Please design the back half of the head for our toy robot. We need 100,000 a year.

Measure from the top of the torso's deck, on the head's centreline, at the seam between front and back. The front half meets yours on a circle of 23.6 mm radius, centred 24.7 mm up, with round ear caps 19 mm across, centred 24.5 mm up, that reach 25.8 mm to each side. Its screw boss, 42 mm up, ends in a 4.5 mm spigot 0.8 mm long and takes a 2.3 mm screw with a 4.4 mm head, driven from behind.

The deck is 2 mm thick and has an opening 16.3 mm square, half of it yours. The head must neither turn nor lift out. Wires come up through it.

Your half also holds a speaker, 28 mm across and 5 mm deep, that sounds backwards. Keep the first 6 mm behind the seam free for wires. Children will lift the 0.65 kg toy by its head and drop it from 0.85 m. The moulds have no side cores.

The half has to close the head, lock it to the torso and carry the speaker, all from a mould that opens straight back. I make it a 2 mm ABS shell, injection moulded and parted at the seam.

Left full, four places would be too thick for that shell and leave sink marks outside: the ear caps at about 4 mm, the crest's end at 3.4 mm, the speaker's ring at 3.3 mm and the well's rib at 4 mm. So the ear caps and the crest's end are cored from the seam to 2 mm walls. A 1 mm groove down to the shell parts the speaker's ledge from its collar, and leaves two walls that are 1.2 to 1.3 mm thick where they meet the shell. The rib is 1.3 mm thick at the seam and, with its draft, 1.4 mm at its deep end.

The crest ends 7 mm behind the seam, so its core is 5 mm deep and the mould has 1 to 2 mm of steel between the well and the crown. A crest that ended at 3.5 mm could be cored only 1.5 mm deep, and behind that the steel beside the thin rib would be under 0.5 mm.

The neck is square, 16 mm wide, so the deck's opening keeps it from turning. A flange 22 mm wide lies 0.4 mm under the deck and stops the head lifting out. The gate sits on this flange, where nobody sees it.

The speaker drops in from the open side. Its rim rests on a ledge 11.5 mm behind the seam, inside a collar 28.2 mm across. It is glued to the ledge, which is 1.1 mm wide, and all round to the collar, as nothing else keeps it from falling back toward the seam. With 5 mm of speaker, 6.5 mm stays free for wires. Sixteen holes of about 1.6 mm let the sound out along the mould's pull.

The screw head lies in a 5 mm well on a 1.5 mm seat. On the seam side of the seat a 4.7 mm recess takes the front's spigot and lines up the seam. A rib ties the well to the crown.

The part in CadQuery (millimetres):

```python
"""Helmet rear. X points forward from the seam, Y to the robot's left and Z up; the top of the torso's deck lies at Z = 215.5."""

import math
import cadquery as cq


def polar(origin, radius, angle):
    return origin[0] + radius * math.cos(math.radians(angle)), origin[1] + radius * math.sin(math.radians(angle))


WALL, DRAFT, BOSS_DRAFT, RIB = 2, 1.5, 0.9, 1.2
SCREW_HOLE_D = 2.5
BOSS_D, SPIGOT, WELL_D, WELL_TUBE_D, SCREW_SEAT = 4.6, 0.8, 5, 7.4, 2.4
HEAD_Z, HEAD_R, NAPE_DEPTH = 240.2, 23.6, 22.7
EAR_Z, CROWN_GROOVE_Y, CREST_Y, CREST_END = 240, 12.5, 5.5, -7
HEAD_SCREW = (0, 257.5)
NECK_Y, NECK_X, DECK_Z = 8, 8, 215.5
SPEAKER_X, SPEAKER_Z = -11.5, 239


def oblong(u0, u1, v0, v1):
    return [(u0, v0), (u1, v0), (u1, v1), (u0, v1)]


def inset(outline, by):
    """An anticlockwise outline with all its sides moved in."""
    points, moved = [cq.Vector(*p) for p in outline], []
    for before, here, after in zip(points[-1:] + points, points, points[1:] + points[:1]):
        a, b = (here - before).normalized(), (after - here).normalized()
        corner = here + cq.Vector(-a.y - b.y, a.x + b.x) * (by / (1 + a.dot(b)))
        moved.append((corner.x, corner.y))
    return moved


def slab(outline, top, wall=0, base=0, bevel=0, draft=DRAFT, at=None):
    """A drafted block that runs back from base to top, with its outline in (Y, Z). The outline holds at height `at` (the base if not given).
    With wall: the room inside it, open at the base."""
    lean, at = math.tan(math.radians(draft)), base if at is None else at
    outline = inset(outline, wall)
    base, top = base + (1 if wall > 0 else 0), top + wall
    bevel = max(bevel - 0.6 * wall, 0)
    shoulder = inset(outline, lean * (at - top - bevel))
    sections = [(base, inset(outline, lean * (at - base))), (top + bevel, shoulder)]
    if bevel:
        sections.append((top, inset(shoulder, bevel)))
    rings = [cq.Wire.makePolygon([cq.Vector(x, y, z) for y, z in points], close=True) for x, points in sections]
    return cq.Workplane(obj=cq.Solid.makeLoft(rings, True))


def peg(at, d, base, top, draft):
    """A round boss or core pin of diameter d at its base; a negative draft widens it."""
    length = base - top
    return cq.Workplane(obj=cq.Solid.makeCone(
        d / 2, d / 2 - length * math.tan(math.radians(draft)), length, cq.Vector(base, *at), cq.Vector(-1, 0, 0)))


def profile_plane(axis, z):
    """A plane for profiles of (radius, height); height runs back for X and to the left for Y."""
    return cq.Workplane(cq.Plane(origin=(0, 0, z), xDir=(0, 0, -1), normal=(0, 1, 0) if axis == "X" else (1, 0, 0)))


def turned(axis, z, profile):
    """A body of revolution about a line along the axis, from a profile of (radius, height)."""
    return profile_plane(axis, z).polyline(profile).close().revolve(360, (0, 0, 0), (0, 1, 0))


def cap_radius(radius, height):
    return (radius * radius + height * height) / (2 * height)


def skull(wall=0, lift=0):
    """A spherical cap behind the seam; with wall, the room inside it (or a skin round it, if negative)."""
    r, h = HEAD_R - wall, NAPE_DEPTH - wall
    ball = cap_radius(r, h)
    half = math.asin(r / ball) / 2
    profile = profile_plane("X", HEAD_Z + lift)
    if wall > 0:
        profile = profile.moveTo(0, -1).lineTo(r, -1).lineTo(r, 0)
    else:
        profile = profile.moveTo(0, 0).lineTo(r, 0)
    return (
        profile.threePointArc((ball * math.sin(half), h - ball + ball * math.cos(half)), (0, h))
        .close()
        .revolve(360, (0, 0, 0), (0, 1, 0))
    )


def groove(outline):
    return slab(outline, -30, base=1, draft=-0.6, at=-10).cut(skull(0.4))


FLANGE = DECK_Z - WALL - 0.4


def neck(wall=0):
    """A square neck."""
    return slab(oblong(-NECK_Y, NECK_Y, FLANGE - 1.5 - 3 * wall, HEAD_Z - 15), -NECK_X, wall, bevel=2)


ear_profile = (
    cq.Sketch()
    .polygon([(0, 17), (9.5, 17), (9, 23.7), (5, 24.5), (4.6, 25.4), (0, 25.8), (0, 17)])
    .vertices(cq.selectors.NearestToPointSelector((9, 23.7, 0)))
    .fillet(1.2)
    .reset()
    .vertices(cq.selectors.NearestToPointSelector((4.6, 25.4, 0)))
    .fillet(0.6)
    .reset()
)
ear = (
    profile_plane("Y", EAR_Z)
    .placeSketch(ear_profile)
    .revolve(360, (0, 0, 0), (0, 1, 0))
    .intersect(cq.Workplane("XY").box(100, 200, 200).translate((-50, 0, EAR_Z)))
)

skin = skull().cut(groove(oblong(CROWN_GROOVE_Y - 0.35, CROWN_GROOVE_Y + 0.35, 245, 263)).mirror("XZ", union=True))
for z in (242, 243.9):
    skin = skin.cut(groove(oblong(-21.5, 21.5, z - 0.35, z + 0.35)))  # band from ear to ear

crest = skull(0.3, 1.7).intersect(slab(oblong(-CREST_Y, CREST_Y, 260, 270), CREST_END))  # the crest's end
nape = skull(-0.7).intersect(
    slab([(12, 215), (21, 226), (14, 228), (-14, 228), (-21, 226), (-12, 215)], -30))  # nape guard
# a flange under the torso's deck, so that the head can't turn
flange = slab(oblong(-NECK_Y - 3, NECK_Y + 3, FLANGE - 1.6, FLANGE), -(NECK_X - 0.5), draft=0.6)
skin = (
    skin.union(crest)
    .union(nape)
    .union(ear)
    .union(ear.mirror("XZ"))
    .union(neck())
    .union(flange)
    .cut(peg(HEAD_SCREW, WELL_D, -SCREW_SEAT, -45, -BOSS_DRAFT))
)

# cores of the ear caps
ear_core = turned("Y", EAR_Z, [(0, 17), (7.5, 17), (7.1, 21.9), (4.2, 22.5), (3, 23.5), (0, 23.8)])
# core of the crest's end, which also clears the well
crest_core = skull(WALL + 0.3, 1.7).intersect(slab(oblong(-CREST_Y, CREST_Y, 250, 270), CREST_END, WALL))
# a rib that comes down from the shell's crown
rib = slab(oblong(-RIB / 2, RIB / 2, HEAD_SCREW[1], 266), -45, base=2, draft=-BOSS_DRAFT)
ledge = [(12, -SPEAKER_X), (13.1, -SPEAKER_X), (13.25, 25), (11.7, 25)]  # for a 28 mm speaker
collar = [(14.1, -SPEAKER_X), (14.2, -SPEAKER_X - 2), (15.2, -SPEAKER_X - 2), (15.4, 25), (13.95, 25)]  # a groove down to the shell parts it from the ledge
well_hole = [
    (0, -3),
    (BOSS_D / 2 + 0.05, -3),
    (BOSS_D / 2 + 0.05, SPIGOT + 0.1),
    (SCREW_HOLE_D / 2, SPIGOT + 0.1),
    (SCREW_HOLE_D / 2, SCREW_SEAT + 0.5),
    (0, SCREW_SEAT + 0.5),
]

room = (
    skull(WALL)
    .union(neck(WALL))
    .union(ear_core)
    .union(ear_core.mirror("XZ"))
    .union(crest_core)
    .cut(rib)
    .cut(turned("X", SPEAKER_Z, ledge))
    .cut(turned("X", SPEAKER_Z, collar))
    .cut(peg(HEAD_SCREW, WELL_TUBE_D, 2, -45, -BOSS_DRAFT))
    .union(turned("X", HEAD_SCREW[1], well_hole))
)
sound = [polar((0, SPEAKER_Z), r, 360 * (k + 0.5) / count) for r, count in ((9.8, 12), (4.2, 4)) for k in range(count)]
for at in sound:
    room = room.union(peg(at, 1.8, -14, -26, 1))

result = skin.cut(room)
```
